A hydraulic cylinder swings out the side brush of an ice resurfacer, and this part anchors the cylinder's base to the vertical outer face of a steel frame rail. The cylinder works in a plane that slopes down 8° away from the rail; in that plane its pin stands 190 mm out from the face, its 30 mm wide eye sits on the upper side only, and the 15.8 mm pin offers 47 mm between head and clip for eye and anchor together. Lying almost parallel to the rail, the cylinder pushes with up to 3.2 kN, in the wet at -10 to 35 °C, and 40 anchors are needed a year.

The eye sits on one side only, so a single plate does the job. Of the pin's 47 mm the eye takes 30; a 15 mm plate leaves 2 mm of play. It is laser-cut from S235, which welds readily to the rail.

The push runs along the rail, so it bends the plate in its own plane: 3.2 kN x 190 mm = 610 N m. The foot is 90 mm wide, which gives 20 cm³ and 30 MPa. From there the sides taper to a round end of 22 mm radius, with 14 mm of steel around the 16 mm bore. The eye's middle lies some 24 mm above the plate's, which adds a twist of about 75 N m; a much thinner plate would feel that first.

The foot is cut square. Tilted by 8°, it touches the rail with its lower edge and leaves a 2 mm wedge above for the weld.

The model, in OpenSCAD:

```openscad
// Brush ram lug, in the cylinder's sloping plane: x runs along the rail, y away from it, and z = 0 is the plate's underside.
// The origin lies on the axis of the brush's pivot, 120 mm out from the rail's face. The brush's frame has the same axes, but starts 8 mm higher, at the pivot's middle.

$fn = 96;

eps = 0.01;

PIN_D = 16;
LUG_R = 22;
RAIL_Y = 380;
RAIL_W = 80;
RAIL_OUT = RAIL_Y + RAIL_W / 2;
BRUSH_TILT = 8;
BRUSH_PIVOT = [1060, 540, 516];  // the pivot leans, so that the brush comes down as it swings out
BRUSH_ENDS = [[-340, 70], [0, 110]];

// Where the rail's side lies for a plate whose underside is at z in the brush's frame.
function rail_face(z) = (RAIL_OUT - BRUSH_PIVOT[1] - z * sin(BRUSH_TILT)) / cos(BRUSH_TILT);

// A plate from its foot, given anticlockwise, out to a round eye.
module lug(eye, r, bore, foot, t) {
    difference() {
        linear_extrude(t)
            hull() {
                polygon([foot[0], foot[1], eye]);
                translate(eye) circle(r);
            }
        translate([eye[0], eye[1], -eps])
            cylinder(d = bore, h = t + 2 * eps);
    }
}

x = BRUSH_ENDS[0][0];

lug(BRUSH_ENDS[0], LUG_R, PIN_D, [[x - 45, rail_face(-8)], [x + 45, rail_face(-8)]], 15);
```
